Two AAA cells lie side by side in a toy's battery well, pointing opposite ways. This part connects one cell's plus to the next one's minus, at 0.6 A running and 1.5 A for an instant.

Datum: the well's floor at the end wall, midway between the cells, in mm.
- Cells: axes 5.2 above the floor, ±5.6 to the sides. The plus pip is at most 3.8 across and at least 0.8 high.
- Plus side: two plastic cheeks stand with their faces 2.0 from the end wall, 4.2 apart. The pip must make contact; the flat end of a reversed cell must not.
- Minus side: a coil spring, 3.4 inside, is soldered on and presses with about 4 N.
- The part slides down a slot 0.6 wide and 20.9 long. The floor is 1.5 thick, with an opening 0.6 × 8.6 for fixing; the back is reachable in assembly.

The toy tumbles, so nothing may work loose. 200,000 a year.

A flat plate does the whole job, stamped from 0.5 mm DC01 steel. It is cheap, bends without cracking, and with nickel plating it solders well and doesn't rust.

The dome's height decides the polarity guard. The plate's front lies 0.5 mm from the end wall and the dome adds 0.9, so its top is 0.6 mm behind the cheeks' faces. The shortest pip, 0.8 mm, reaches it with 0.2 mm to spare, and a flat end stops on the cheeks.

Both domes are alike, 1.6 mm across the top and 3.4 mm at the base. The base fits inside the coil spring, so the second dome centres the spring for soldering.

The plate is 20.8 mm wide, to slide in its slot, and 10.4 mm high, with rounded upper corners. Two tabs, 1.6 mm wide and 6.6 mm apart, pass the floor and are folded over behind it. They hold the plate through every tumble without a screw.

The model, in build123d:

```python
"""Contact bridge. The origin is the brief's datum; X rises from the well's floor, and Z points from the end wall at the cells."""

import math
from build123d import *

WALL = 1.5
PLAY = 0.1
CELL_PITCH = 11.2
CELL_Y = 23.5
WELL_FLOOR = 18.3
CONTACT_T = 0.5
CONTACT_WIDTH = 9.6
CONTACT_HEIGHT = 10.4
DOME_D, DOME_HEIGHT = 1.6, 0.9
TAB_Y, TAB_WIDTH, TAB_BEND_R, TAB_FOLD = 3.3, 1.6, 0.25, 1.5
LUG_WIDTH, LUG_LENGTH, LUG_HOLE_D = 2.6, 8.0, 1.2


def level(z):
    return Plane.XY.offset(z)


def pin(plane, at, d, depth, angle=0.0):
    """A round of that diameter, drawn out of the plane; with an angle it narrows as it goes."""
    stand = Plane(plane.from_local_coords(at), x_dir=plane.x_dir, z_dir=plane.z_dir * depth)
    if not angle:
        return Solid.make_cylinder(d / 2, abs(depth), stand)
    return Solid.make_cone(d / 2, d / 2 - abs(depth) * math.tan(math.radians(angle)), abs(depth), stand)


CONTACT_AXIS, LUG_EYE = CELL_Y - WELL_FLOOR, LUG_WIDTH / 2 - LUG_LENGTH
TAB_STRAIGHT = WALL + PLAY - TAB_BEND_R
TAB_LENGTH = TAB_STRAIGHT + math.pi / 2 * (TAB_BEND_R + CONTACT_T / 2) + TAB_FOLD
BRIDGE_DOMES = (-CELL_PITCH / 2, CELL_PITCH / 2)


def contact_outline(domes, lug, tab=TAB_LENGTH):
    """Corners of the blank: x, y and radius."""
    half, inner, outer = CONTACT_WIDTH / 2 + domes[-1], TAB_Y - TAB_WIDTH / 2, TAB_Y + TAB_WIDTH / 2
    side = [(-LUG_LENGTH, LUG_WIDTH / 2, 0.8), (0, LUG_WIDTH / 2, 0.25)] * lug
    side += [(0, inner, 0.25), (-tab, inner, 0), (-tab, outer, 0), (0, outer, 0.25), (0, half, 0.4), (CONTACT_HEIGHT, half, 1.5)]
    return [(x, -y, r) for x, y, r in side] + side[::-1]


domes = BRIDGE_DOMES
lug = False
folded = True

corners, base = contact_outline(domes, lug, TAB_STRAIGHT if folded else TAB_LENGTH), DOME_D + 2 * DOME_HEIGHT
with BuildPart() as plate:
    with BuildSketch() as blank:
        Polygon(*[(x, y) for x, y, r in corners], align=None)
        for x, y, r in corners:
            if r:
                fillet(blank.vertices().sort_by_distance((x, y))[0], r)
        if lug:
            with Locations((LUG_EYE, 0)):
                Circle(LUG_HOLE_D / 2, mode=Mode.SUBTRACT)
    extrude(amount=CONTACT_T)
    add([pin(level(CONTACT_T), (CONTACT_AXIS, y), base, DOME_HEIGHT, 45) for y in domes])
    add([pin(level(0), (CONTACT_AXIS, y), base, DOME_HEIGHT, 45) for y in domes], mode=Mode.SUBTRACT)
    for y in (TAB_Y, -TAB_Y) * folded:
        with BuildSketch(Plane.XZ.offset(-y)):
            with BuildLine():
                arcs = [CenterArc((-TAB_STRAIGHT, -TAB_BEND_R), radius, 90, 90) for radius in (TAB_BEND_R, TAB_BEND_R + CONTACT_T)]
                Polyline(arcs[0] @ 1, arcs[0] @ 1 - (0, TAB_FOLD), arcs[1] @ 1 - (0, TAB_FOLD), arcs[1] @ 1)
                Line(arcs[0] @ 0, arcs[1] @ 0)
            make_face()
        extrude(amount=TAB_WIDTH / 2, both=True)

result = plate.part
```
